Roller conveyors have a folded side channel of 3 mm sheet on each side, 1,000 mm long. Something inside it must hold the ends of the roller axles.
- Ten rollers at a pitch of 100 mm, the first 50 mm from the channel's end, all on one line.
- Axles are 12 mm round and reach from channel wall to channel wall. One end of each is sprung and goes in by 7 mm.
- A roller must lift out alone, without loosening a channel.
- The roller body starts 9 mm from the wall.
- A full carton weighs 25 kg and rests on at least three rollers.
- The channel's outer face stays closed. 120 a year.

The load is tiny, about 41 N at each axle end, so the job is really to make ten blind pockets. A strip welded inside the channel does that: the hole locates the axle and the channel's wall stops it.

The sprung end decides the thickness. At 6 mm the axle leaves the pocket with 1 mm of its travel to spare; an 8 mm strip would never let it out. Six also leaves 3 mm to the roller's body.

It is S235, laser cut, 990 x 36 with ten holes of 12.3 on the centre line. Cutting all ten in one go keeps the rollers parallel, which drilling a folded channel would not do as surely. The strip stops 5 short of each channel end, and its whole outline is broken by 0.3 on both faces before welding and coating.

CAD program (build123d, mm):

```python
"""Axle strip. y runs along the channel from the strip's middle, not from the channel's end; z = 0 is the axle line, and x = 0 the face against the channel's wall."""

from build123d import *

def both(half, middle=0):
    return (middle - half, middle + half)


def spaced(count, pitch):
    return [(k - (count - 1) / 2) * pitch for k in range(count)]


X, Y, Z = Vector(1, 0, 0), Vector(0, 1, 0), Vector(0, 0, 1)
EDGE_BREAK = 0.3
ROLLER_PITCH = 100
AXLE_D = 12
STRIP_T = 6  # the strip inside each channel that carries the axles
SECTION_L = 1000


def at(point, way=Z, side=None):
    """The place at point whose z runs along way and whose x runs along side."""
    way = Vector(way)
    return Plane(Vector(point), x_dir=side or (Y if abs(way.X) > 0.9 else X), z_dir=way).location


def each(points, way=Z, side=None):
    return [at(point, way, side) for point in points]


def grid(xs, ys, zs):
    listed = lambda v: v if isinstance(v, (list, tuple, range)) else [v]
    return [(x, y, z) for x in listed(xs) for y in listed(ys) for z in listed(zs)]


CUT = Mode.SUBTRACT
BASE = (Align.CENTER, Align.CENTER, Align.MIN)


def across(way, level=0):
    """The sketch plane across an axis: y and z across X, x and z across Y, x and y across Z."""
    return Plane.YZ.offset(level) if way == X else Plane.XZ.offset(-level) if way == Y else Plane.XY.offset(level)


def pegs(d, points, way, length, mode=Mode.ADD):
    with Locations(*each(points, way)):
        Cylinder(d / 2, length, align=BASE, mode=mode)


def holes(d, points, way, depth):
    pegs(d, points, way, depth, CUT)


def outline(corners, way, levels, r=0, mode=Mode.ADD):
    """A polygon across an axis, with corners rounded to r, extruded between two levels."""
    with BuildSketch(across(way, min(levels)), mode=Mode.PRIVATE) as section:
        with BuildLine():
            Polyline(*corners, close=True)
        make_face()
        if r:
            fillet(section.vertices(), r)
    extrude(section.sketch, amount=max(levels) - min(levels), dir=way, mode=mode)


def slab(us, vs, way, levels, r=0, mode=Mode.ADD):
    outline([(us[0], vs[0]), (us[1], vs[0]), (us[1], vs[1]), (us[0], vs[1])], way, levels, r, mode)


def break_edges(sheet, open_holes=()):
    """Breaks the outline and the cut-outs of a piece of sheet, and its holes of the sizes given, on both faces."""
    if EDGE_BREAK:
        rims = {face: set(face.edges()) for face in sheet.faces()}
        skin = list(sheet.faces().group_by(SortBy.AREA, tol_digits=1)[-1])
        for face in skin:  # on round each bend
            skin += [other for other in rims if other not in skin and any(face.normal_at(e @ 0.5).dot(other.normal_at(e @ 0.5)) > 0.999 for e in rims[face] & rims[other])]
        cut = [edge for edge in sheet.edges() if sum(edge in rims[face] for face in skin) == 1]
        chamfer([edge for edge in cut if not edge.is_closed or round(2 * edge.radius, 1) in open_holes], EDGE_BREAK)


length = SECTION_L
count = 10
pitch = ROLLER_PITCH

with BuildPart() as strip:
    slab(both(length / 2 - 5), both(18), X, (-STRIP_T, 0), 2)
    holes(AXLE_D + 0.3, grid(0, spaced(count, pitch), 0), -X, STRIP_T)
    break_edges(strip)

result = strip.part
```
